The foot joins a robot arm to its pedestal. Datum: arm axis, pedestal top at z = 0.

Below are four M8 threads on a 170 mm circle, at 45 degrees, and two 8 mm pins on the same circle at 90 and 270 degrees, standing 8 mm high. A lid leaves a 192 mm hole round the foot.

Above, the first joint's 135.9 mm spigot enters from z = 95.7 down to 83.7. It has twelve M5 threads round it at z = 89.7, the first at 15 degrees. A 12.7 mm long rubber band, 145 mm in bore, will cover those screws and needs a step to rest on.

The arm's 9 mm cable comes up the axis through an M20 gland, which must keep coolant from the joint. Peak moment and peak torque are 330 N m each. Sixty a year, painted outside.

Nearly everything here is round, so I turn it from an aluminium billet; at 60 a year a casting pattern gains little. A cone leads from the 190 mm base to a collar with a 136 mm bore at the top.

The M8 heads need flat seats and a way in for the key. Four pockets are milled into the cone to 20 mm above the base. Each is 16 mm wide behind the bolt and flares outward. Two blind holes, reamed 10 mm deep, drop over the pins.

At the top, a collar 147 mm across and 12 mm high takes twelve countersunk M5 screws. Torque loads each with 330 / 0.068 / 12 = 404 N. The moment adds up to 2 x 330 / (12 x 0.068) = 809 N at right angles to that, so the worst screw sees about 900 N. The collar is smaller than the cone below it, which gives the band its step, and 2 mm larger than the band's bore, so the rubber grips.

A 6 mm web with a 20.5 mm hole carries the gland and shuts the joint off from the pedestal.

CAD program (CadQuery, mm):

```python
"""Foot."""

import math
import cadquery as cq

CLEAR = {2: 2.4, 2.5: 2.9, 3: 3.4, 4: 4.5, 5: 5.5, 6: 6.6, 8: 9, 12: 13}
SUNK_HEAD = 2.24  # ISO 10642: across, in thread diameters
SUNK_BELOW = 0.25  # a head in a round wall lies this far under it
GLAND_PLAY = 0.5
SHOULDER_H = 180.7
GAP = 1
COLLAR_IN = 1.5

# the large joint
RADIUS = 75
CROSS = 84  # front face to the port's axis
COLLAR = 12
SPIGOT = 136
SEAM = (5, 12)  # radial screws: thread, count
COLLAR_R = RADIUS - COLLAR_IN

FOOT_D, FOOT_RIM, FOOT_CIRCLE, FOOT_SEAT, FOOT_POCKET, FOOT_FLARE, FOOT_PIN = 190, 18, 170, 20, 16, 25, 8  # four M8 and two pins on the circle
FOOT_H = SHOULDER_H - CROSS - GAP
FOOT_WEB, GLAND = (62, 68), 20 + GLAND_PLAY


def outline(points):
    """A closed sketch through points; a third number chamfers that corner, or rounds it if negative."""
    corners = [p[:2] for p in points]
    sketch = cq.Sketch().polygon(corners + corners[:1])
    for u, v, size in (p for p in points if len(p) == 3):
        corner = sketch.reset().vertices(cq.NearestToPointSelector((u, v, 0)))
        sketch = corner.chamfer(size) if size > 0 else corner.fillet(-size)
    return sketch.reset()


def foot_profile():
    """Half section of (r, z) points."""
    step = FOOT_H - COLLAR  # behind the seam's band
    return [
        (FOOT_CIRCLE / 2 - 10, 0, 0.5),
        (FOOT_D / 2, 0, 0.5),
        (FOOT_D / 2, FOOT_RIM, -20),
        (RADIUS + 1, step, 0.5),
        (COLLAR_R, step),
        (COLLAR_R, FOOT_H),
        (SPIGOT / 2, FOOT_H, 0.4),
        (SPIGOT / 2, step - 1),
        (SPIGOT / 2 - 2, step - 1),
        (SPIGOT / 2 - 2, FOOT_WEB[1], -3),
        (GLAND / 2, FOOT_WEB[1]),
        (GLAND / 2, FOOT_WEB[0]),
        (SPIGOT / 2 - 2, FOOT_WEB[0], -5),
        (FOOT_CIRCLE / 2 - 12, FOOT_RIM),
    ]


def foot_pocket():
    """One bolt pocket: round behind the bolt, it flares outward, and so shows as a wedge on the cone."""
    flare = math.radians(FOOT_FLARE)
    apex = FOOT_CIRCLE / 2 - FOOT_POCKET / 2 / math.sin(flare)
    x, y = apex + 50 * math.cos(flare), 50 * math.sin(flare)
    return (
        cq.Workplane("XY", origin=(0, 0, FOOT_SEAT))
        .polyline([(apex, 0), (x, -y), (x, y)])
        .close()
        .extrude(FOOT_H)
        .edges("|Z and <X")
        .fillet(FOOT_POCKET / 2)
    )


def pin_hole():
    """One reamed blind hole, from below."""
    r, depth = (FOOT_PIN + 0.03) / 2, 10
    return (
        cq.Workplane("XZ", origin=(0, FOOT_CIRCLE / 2, 0))
        .polyline([(0, 0), (r, 0), (r, depth), (0, depth + 0.6 * r)])
        .close()
        .revolve(360, (0, 0, 0), (0, 1, 0))
    )


def collar_hole():
    """One countersunk hole of the seam, along x."""
    d = SEAM[0]
    r, sink = CLEAR[d] / 2, SUNK_HEAD * d + 2 * SUNK_BELOW
    inner = SPIGOT / 2 - 0.5
    return (
        cq.Workplane("XY", origin=(0, 0, FOOT_H - COLLAR / 2))
        .polyline([
            (inner, 0),
            (inner, r),
            (COLLAR_R + r - sink / 2, r),
            (COLLAR_R + 1, sink / 2 + 1),
            (COLLAR_R + 1, 0),
        ])
        .close()
        .revolve(360, (0, 0, 0), (1, 0, 0))
    )


def around(tool, count, start=0):
    """Copies of a tool, turned about the z axis."""
    return [tool.rotate((0, 0, 0), (0, 0, 1), start + 360 * k / count) for k in range(count)]


def make_foot():
    foot = (
        cq.Workplane("XZ")
        .placeSketch(outline(foot_profile()))
        .revolve(360, (0, 0, 0), (0, 1, 0))
    )
    for pocket in around(foot_pocket(), 4, 45):
        foot = foot.cut(pocket)

    bolts = cq.Workplane("XY").polarArray(FOOT_CIRCLE / 2, 45, 360, 4).circle(8.5 / 2).extrude(FOOT_SEAT)
    foot = foot.cut(bolts)
    for hole in around(pin_hole(), 2) + around(collar_hole(), SEAM[1], 180 / SEAM[1]):
        foot = foot.cut(hole)
    return foot


result = make_foot()
```
